A nylon eye snaps over a 5 mm steel ball to make a swivelling rod end. A hard jerk of up to 50 N can spring the eye off. Something must then keep it from leaving the screw that holds the ball.

Measure from the ball's centre, along the screw.

- The ball's end face is at 2.3 mm and is 2.6 mm across.
- An M2 pan-head screw passes through the ball; its head is 4 mm across and clamps this part against the end face.
- The eye is 7.6 mm across and 2 mm thick, with 0.6 mm edge radii. Its socket stretches to 5 mm as it comes off.
- In normal use the eye leans up to 35 degrees and must not touch this part.
- The screw can spare 3 mm of length.
- Dry indoor use; eight to a machine, 80 a year.

The part must be wider than the 5 mm to which the eye stretches, yet stay out of the way of an eye that leans 35 degrees. A flat washer of that width against the ball would foul the eye, so the shape is a cone that opens away from the ball.

It starts 2.8 mm across at the ball's end face, widens to 5.5 mm over 0.9 mm and ends in a 0.3 mm rim. At full lean the eye's rounded edge passes the cone by about 0.06 mm. That is little, so the cone is the surface to measure.

The 5.5 mm rim stops an eye that has come off, which the 4 mm screw head alone would let through. The total height of 1.2 mm is well inside the screw's spare 3 mm.

It is turned from C360 brass with a 2.1 mm bore. Metal keeps the screw tight where a plastic washer would creep.

The model, in CadQuery:

```python
"""Link keeper. z = 0 is the ball's end face, 2.3 mm from the ball's centre; z points to the screw's head."""

import cadquery as cq

BUSH_BORE = 2.1
SEAT_TIP_D = 2.8
KEEPER_D, KEEPER_H, KEEPER_RIM = 5.5, 1.2, 0.3  # coned washer under the screw's head: the eye cannot pass over it


def keeper_profile():
    """Radius and height from the ball's end face to the screw's head."""
    return [(SEAT_TIP_D / 2, 0), (KEEPER_D / 2, KEEPER_H - KEEPER_RIM), (KEEPER_D / 2, KEEPER_H)]


outside = keeper_profile()
bore = BUSH_BORE

result = (
    cq.Workplane("XZ")
    .polyline([(bore / 2, outside[0][1]), *outside, (bore / 2, outside[-1][1])])
    .close()
    .revolve(360, (0, 0, 0), (0, 1, 0))
)
```
